Needed: a plate that pulls a switching arc away from its contacts, then splits and cools it. Three are stacked at each contact gap, which makes 360,000 a year.

Take the centre of the moving copper bridge as datum. The contact tip is centred 11.5 mm out and is 7 mm long. The bridge is 11 mm wide and ends at 19 mm, with its corners cut off at 45° by 3.5 mm. It moves square to the plates and passes through their plane, so it must not touch them.

The plates slide into an insulating chute that opens toward the contacts. Its grooves are 1.1 mm high and 18.6 mm apart at their floors, and its inner back stands 24.5 mm out. The grooves are 15 mm long. Walls of the switch's base stand before their open ends, 9.3 mm out and from 7.8 mm to each side of the bridge's centre line, and keep the plates from sliding out into the bridge. Air is ordinary cabinet air.

Only a magnetic plate draws the arc in, so this is DC01 steel, 1 mm thick to slide in the 1.1 mm grooves, and nickel plated against rust. At this volume it is blanked complete in one stroke.

The plate is a U, 18.4 mm wide and 15 mm long. Its legs reach in to 9.5 mm from the bridge's centre, so they flank the tip where the arc starts. The notch follows the bridge's tapered end at 1.3 to 1.4 mm distance, and its slanted root receives the arc from there.

The legs are 2.3 mm wide, over twice the thickness, so they blank cleanly. The web behind the notch is 4.1 mm deep. Corners have a 0.5 mm radius.

The part in OpenSCAD (millimetres):

```openscad
// Splitter. The origin is the middle of its back edge, 24.5 mm out from the bridge's centre; the legs point to the contacts, along -y.

$fn = 96;

BRIDGE_W = 11;
BRIDGE_L = 38;
HORN = 3.5;
CHUTE_BACK = 1.5;
CHUTE_Y = 26;
SPLITTER_W = 18.4;
SPLITTER_L = 15;
SPLITTER_T = 1;
SPLITTER_GAP = 1.4;

// The steel legs flank the contact gap and draw the arc into the notch, which follows the bridge's horn.
module splitter_outline() {
    back = CHUTE_Y - CHUTE_BACK;
    leg = BRIDGE_W / 2 + SPLITTER_GAP;
    root = BRIDGE_L / 2 + SPLITTER_GAP;
    side = [
        [leg - HORN - 1, root - back],
        [leg, root - HORN - 1 - back],
        [leg, -SPLITTER_L],
        [SPLITTER_W / 2, -SPLITTER_L],
        [SPLITTER_W / 2, 0]
    ];
    polygon(concat(side, [for (i = [len(side) - 1 : -1 : 0]) [-side[i][0], side[i][1]]]));
}

// Rounds the outer and the inner corners of a profile.
module round_corners(r) {
    offset(r = r) offset(delta = -r)
        offset(r = -r) offset(delta = r)
            children();
}

module splitter() {
    linear_extrude(height = SPLITTER_T)
        round_corners(SPLITTER_T / 2)
            splitter_outline();
}

splitter();
```
